- One half of a sprung pair that straddles a live busway bar and takes 100 A from it.
- Datum: the bar's middle plane (y) and the deck of a moulded carriage (z); x along the bar.
- Plugged in, the bar's edge is 72 below the deck. The bar is 6.35 thick and may stand 1.7 off centre.
- The opposite finger's foot lies on top of this one. Both share an M8 stud at x 22, y 19, and two 4.2 mm tapping screws into the carriage at x ±22, y 1.
- The pair drops through a slot in the carriage, 62 deep and centred on x 0, y 0. It is 25.4 x 18.1 at the deck and widens to 26.7 x 19.4 at its lower end.
- A steel clip, 20 long and centred 47 below the deck, squeezes the pair with up to 100 N; it must not slide along it.
- Wanted force on the bar: about 105 N.
- 4,500 a year; greased contacts.

This finger is conductor and spring at once. Soft copper would take a set, so I use CuCr1Zr with a yield of 380 MPa, 3 mm thick and 25 mm wide, laser-cut, bent and silvered.

Only a crown bears on the bar, 82 mm below the deck and so 10 mm past the bar's edge. It stands 1.5 mm from the middle plane when free, so a centred bar bends it 1.7 mm and the worst one 3.4 mm. Over a 79 mm free length that is 3 x 125,000 x 3 x 3.4 / (2 x 79²) = about 306 MPa. Below the crown the tip flares out by 20 degrees, to lead in over the bar.

A notch 2 mm deep and 20.4 mm long keeps the clip in place; the 69 mm² left there carries 1.4 A/mm². The foot has an 8.4 mm hole for the stud and two 4.4 mm screw holes.

The model, in CadQuery:

```python
"""Inner finger."""

from math import cos, radians, sin
import cadquery as cq


def polar(radius, angle, centre=(0, 0)):
    return centre[0] + radius * cos(radians(angle)), centre[1] + radius * sin(radians(angle))


COPPER = 3
LUG_HOLE = 8.4
TAPPING_HOLE = 4.4
SIDES = (-1, 1)
TERMINAL = 19
STAB_GAP = 6
STAB_CROWN = 3
FINGER_WIDTH = 25
FINGER_LENGTH = 82
STUD, FINGER_SCREWS = (22, TERMINAL), [(s * 22, 1) for s in SIDES]  # the stud stands clear of the shaft that moves the carriage
STAB_SPRING, STAB_SPRING_Z = 20, -47


def section(points, thickness):
    """Left and right faces of a bent sheet along its middle line, with sharp corners."""
    line = [cq.Vector(*p) for p in points]
    runs = [(b - a).normalized() for a, b in zip(line, line[1:])]
    normals = [cq.Vector(-r.y, r.x) for r in runs]
    mitres = [
        (a + b) * (thickness / 2 / (1 + a.dot(b)))
        for a, b in zip(normals[:1] + normals, normals + normals[-1:])
    ]
    left = [(p + q).toTuple()[:2] for p, q in zip(line, mitres)]
    right = [(p - q).toTuple()[:2] for p, q in zip(line, mitres)]
    return left, right


def bends(*points):
    """Selects the bend edges that cross the YZ plane at the points."""
    first, *others = [cq.selectors.NearestToPointSelector((0, y, z)) for y, z in points]
    for other in others:
        first = first + other
    return first


m, w, leg, back = COPPER / 2, FINGER_WIDTH / 2, (STAB_GAP + COPPER) / 2, STUD[1] + 12
crown = ((STAB_CROWN + COPPER) / 2, -FINGER_LENGTH)

# bent finger: the inside radius is one thickness
left, right = section(
    [(STUD[1], m), (leg, m), (leg, 16 - FINGER_LENGTH), crown, polar(12, 20 - 90, crown)], COPPER
)
finger = (
    cq.Workplane("YZ", origin=(-w, 0, 0))
    .polyline(left + right[::-1])
    .close()
    .extrude(FINGER_WIDTH)
)
finger = finger.edges(bends(left[1], right[2], left[3])).fillet(COPPER)
finger = finger.edges(bends(right[1], left[2], right[3])).fillet(2 * COPPER)

# terminal plate
plate = (
    cq.Workplane("XY")
    .polyline([
        (-28, -5), (-16, -5), (-16, 12), (16, 12), (16, -5), (28, -5),
        (STUD[0] + 12, 6), (STUD[0] + 12, back), (-w, back), (-28, 15),
    ])
    .close()
    .extrude(COPPER)
    .edges("|Z")
    .fillet(1.5)
    .faces(">Z")
    .workplane(origin=(0, 0, 0))
    .pushPoints(FINGER_SCREWS)
    .hole(TAPPING_HOLE)
    .pushPoints([STUD])
    .hole(LUG_HOLE)
)

# notch for the stab spring
notch = cq.Workplane("XY").box(4, 2 * w, STAB_SPRING + 0.4).translate((-w, 0, STAB_SPRING_Z))

result = finger.union(plate).cut(notch)
```
